Design the worm shaft of a 12 V garage-door motor. Positions run forward from the rear thrust pad's face.

| Place, mm | Neighbour |
|---|---|
| 0 | hardened thrust pad |
| 0.8-8.8 | plain bush, bore 8 |
| 31-67 | core, bore 10 |
| 77-98 | commutator, bore 11 |
| 105.5-110.5 | 6801 ball bearing, bore 12, inner ring 14.9 across |
| 138.5 | wheel's axis, 31 mm aside |
| 156.05 | hardened thrust screw |

The ball bearing takes radial load only. Core, commutator and bearing go on from the rear. The worm end enters through a 14.9 mm passage.

The acetal wheel has 50 right-hand teeth of module 1, pressure angle 14.5°, pitch radius 25.09 mm. They take a thread 1.1 mm thick. One shaft turn moves one tooth, and friction must hold the door: lead angle under 5°.

Cold-stall mesh forces: 1,200 N along the shaft, 310 N away from the wheel, 300 N square to both. Make 50,000 yearly.

One piece of C45 carries everything, so the worm needs no joint. It is turned, then hardened, ground and polished, because worm, journal and ends rub.

**Steps.** Diameters grow from the rear: 7.97, 10.03, 11.03 and 12.005 mm. Each pressed part slides freely to its own seat. The core's seat is also knurled, as it passes the torque. The 14.3 mm collar touches only the bearing's inner ring.

**Ends.** Both are domed to a 25 mm radius, so thrust acts near the centre, where it rubs least. The length leaves 0.1 mm of float.

**Worm.** The pitch diameter is 2 x (31 - 25.09) = 11.82 mm. A single start gives asin(1/11.82) = 4.85°.

**Neck.** At 9.2 mm it lies just below the 9.32 mm thread root, so the cutter can run out. In a cold stall it bends at √((310 x 16.5 + 1,200 x 5.9)² + (300 x 16.5)²) / 76 mm³ = 173 MPa, before its 1 mm fillet's effect. Hardened C45 carries that, so the worm can overhang.

CAD program (build123d, mm):

```python
"""Armature shaft. Only the core's seat is knurled; its crests rise about 0.1, and are not drawn.
z runs forward along the shaft; the rear thrust pad's face, the brief's datum, lies at z = -105."""

from math import asin, cos, degrees, pi, radians, tan
from build123d import *

REAR_D = 8
THRUST_X = -105
END_FLOAT, DOME_R, PLAY, TIGHT = 0.1, 25, 0.03, 0.03
SHAFT_REAR, REAR_L, SHAFT_TIP, TIP_D = THRUST_X + END_FLOAT / 2, 15, 51, 6
CORE_BORE, COMM_BORE, SHAFT_D, COLLAR_D = 10, 11, 12, 14.3  # each seat ends at a shoulder
CORE_X = -74
CORE_L = 36
BAR_X = -24
BAR_L = 13
COMM_LIP = 4
COMM_END = BAR_X + BAR_L + COMM_LIP
BEARING_X = 0.5
BEARING_W = 5
BEARING_SEAT_D = SHAFT_D + 0.005  # the middle of 12 k5: this fit alone keeps the inner ring on its collar
COLLAR_X = BEARING_X + BEARING_W
WHEEL = (33.5, -31)
MODULE = 1
PRESSURE = 14.5
WORM_PITCH_D = 11.82
THREAD_T = 1.1  # the steel thread is thin, to leave the acetal teeth thick
LEAD_ANGLE = degrees(asin(MODULE / WORM_PITCH_D))
LEAD = pi * MODULE / cos(radians(LEAD_ANGLE))
WORM_D, WORM_ROOT = WORM_PITCH_D + 2 * MODULE, WORM_PITCH_D - 2.5 * MODULE
ROOT_W = LEAD - THREAD_T - 2.5 * MODULE * tan(radians(PRESSURE))
NECK_X, WORM_X, WORM_END, NECK_D, NECK_FILLET = 17, 22.5, 44, 9.2, 1


def slope(angle):
    return tan(radians(angle))


def dome(r):
    """How far a domed end of the armature shaft has fallen back at that radius."""
    return DOME_R - (DOME_R**2 - r**2) ** 0.5


rear, tip, core, comm, seat = (REAR_D - PLAY) / 2, TIP_D / 2, (CORE_BORE + TIGHT) / 2, (COMM_BORE + TIGHT) / 2, BEARING_SEAT_D / 2
step, core_end, out = SHAFT_REAR + REAR_L, CORE_X + CORE_L, WORM_D / 2 + 0.1
half = ROOT_W / 2 + (out - WORM_ROOT / 2) * slope(PRESSURE)
with BuildSketch(Plane.XZ) as gap:
    Polygon((WORM_ROOT / 2, -ROOT_W / 2), (out, -half), (out, half), (WORM_ROOT / 2, ROOT_W / 2), align=None)
one_turn = sweep(gap.sketch, Helix(LEAD, LEAD, WORM_PITCH_D / 2), is_frenet=True)
with BuildPart() as p:
    with BuildSketch(Plane.XZ) as s:
        with BuildLine():
            side = Polyline((rear - 0.5, SHAFT_REAR + dome(rear - 0.5)), (rear, SHAFT_REAR + 1), (rear, step), (core - 0.4, step), (core, step + 0.7),
                            (core, core_end), (comm - 0.15, core_end), (comm, core_end + 0.6), (comm, COMM_END), (seat - 0.15, COMM_END), (seat, COMM_END + 0.6),
                            (seat, COLLAR_X), (COLLAR_D / 2, COLLAR_X), (COLLAR_D / 2, NECK_X), (NECK_D / 2, NECK_X), (NECK_D / 2, WORM_X), (WORM_D / 2, WORM_X),
                            (WORM_D / 2, WORM_END - 2), (WORM_D / 2 - 2, WORM_END), (tip, WORM_END), (tip, SHAFT_TIP - 1), (tip - 0.5, SHAFT_TIP - dome(tip - 0.5)))
            RadiusArc(side @ 1, (0, SHAFT_TIP), -DOME_R)
            Line((0, SHAFT_TIP), (0, SHAFT_REAR))
            RadiusArc((0, SHAFT_REAR), side @ 0, -DOME_R)
        make_face()
        fillet(s.vertices().sort_by_distance((NECK_D / 2, NECK_X))[0], NECK_FILLET)
    revolve(axis=Axis.Z)
    for k in range(-4, 4):
        add(Pos(0, 0, WHEEL[0] + k * LEAD) * one_turn, mode=Mode.SUBTRACT)

result = p.part
```
